Between a small petrol engine and its belt drive, this must let the engine idle freely up to 2,500 rpm and then, by speed alone, carry 6.1 N m at 9,100 rpm into a drum lined with phenolic laminate, 68 mm in bore. It sits on a shaft flange 39 mm across with a 15.47 mm spigot, held by four M4 screws that come up through the 5 mm flange on a 15 mm radius; seen from above, the shaft turns anticlockwise. Screw heads in the drum turn 9.8 mm above the flange, the place is hot and dusty, and 100 are needed a year.

Separate shoes, pivots and springs would be many small pieces. I mill hub, springs and two shoes as one 9 mm disc of pre-hardened 42CrMo4, which clears the screw heads by 0.8 mm and needs no hardening that could warp it.

The disc is 67.5 mm across, so the shoes stand 0.25 mm clear of the lining. Two arc slots free the shoes. At the root of each, an 11 mm hole leaves a neck 2.25 mm thick, which is the spring. The free ends point the way the shaft turns, so friction pulls the shoes outward.

Each shoe weighs about 37 g, centred 24 mm out: 0.037 × 0.024 × 953² = 810 N. Less a tenth for the spring, at a friction of 0.3, two shoes carry 2 × 0.3 × 730 × 0.034 = 15 N m. Contact is estimated at 2,900 rpm, still to be tested.

The model, in FreeCAD:

```python
"""Clutch."""

import math
import FreeCAD as App
import Part
from FreeCAD import Vector

CLUTCH_D = 68
CLUTCH_GAP = 0.25
CLUTCH_SCREW_R = 15
Z = Vector(0, 0, 1)
LEAD_IN = 0.4


def polar(r, angle):
    return Vector(r * math.cos(math.radians(angle)), r * math.sin(math.radians(angle)), 0)


def circle_of(r, count, start=45):
    return [polar(r, start + 360 * k / count) for k in range(count)]


def holes(shape, d, points, depth):
    for p in points:
        shape = shape.cut(Part.makeCylinder(d / 2, depth, p))
    return shape


def seats(shape, d, points, depth):
    """Fitting bores with a lead-in."""
    shape = holes(shape, d, points, depth)
    for p in points:
        shape = shape.cut(Part.makeCone(d / 2 + LEAD_IN, d / 2 - LEAD_IN, 2 * LEAD_IN, p))
    return shape


def make_slot(slot_r, slot_w, sweep_angle, thick):
    """Arc slot from the x axis, with a straight mouth out through the rim."""
    half = slot_w / 2
    inner, outer = slot_r - half, slot_r + half
    turn = App.Rotation(Z, sweep_angle)

    def mouth(x, y):
        return turn.multVec(Vector(x, y, 0))

    a = polar(inner, 0)
    b = polar(inner, sweep_angle)
    c = mouth(slot_r, half)
    d = mouth(slot_r + 20, half)
    e = mouth(slot_r + 20, -half)
    f = mouth(math.sqrt(outer**2 - half**2), -half)
    g = polar(outer, 0)
    q = half * math.sqrt(0.5)
    edges = [
        Part.Arc(a, polar(inner, sweep_angle / 2), b).toShape(),
        Part.Arc(b, mouth(slot_r - q, q), c).toShape(),
        Part.LineSegment(c, d).toShape(),
        Part.LineSegment(d, e).toShape(),
        Part.LineSegment(e, f).toShape(),
        Part.Arc(f, polar(outer, sweep_angle / 2), g).toShape(),
        Part.Arc(g, Vector(slot_r, -half, 0), a).toShape(),
    ]
    return Part.Face(Part.Wire(edges)).extrude(Z * thick)


def make_clutch():
    """Two leading shoes on spring necks, cut from one disc; they stand clear at idle and meet the lining at 2900 rpm."""
    thick, slot_r, slot_w, sweep_angle = 9, 23, 5.5, 135
    starts = (20, 200)
    clutch = Part.makeCylinder(CLUTCH_D / 2 - CLUTCH_GAP, thick)
    # the disc's seam lies in the mouth of the first slot
    clutch = clutch.rotated(Vector(), Z, starts[0] + sweep_angle)
    slot = make_slot(slot_r, slot_w, sweep_angle, thick)
    # the relief's seam lies in the slot
    centre = Vector(26, 0, 0)
    relief = Part.makeCylinder(5.5, thick, centre).rotated(centre, Z, 135)
    for start in starts:
        clutch = clutch.cut(slot.rotated(Vector(), Z, start))
        clutch = clutch.cut(relief.rotated(Vector(), Z, start))
    clutch = seats(clutch, 15.5, [Vector(0, 0, 0)], thick)
    return holes(clutch, 4, circle_of(CLUTCH_SCREW_R, 4), thick)


result = make_clutch()
Part.show(result)
```
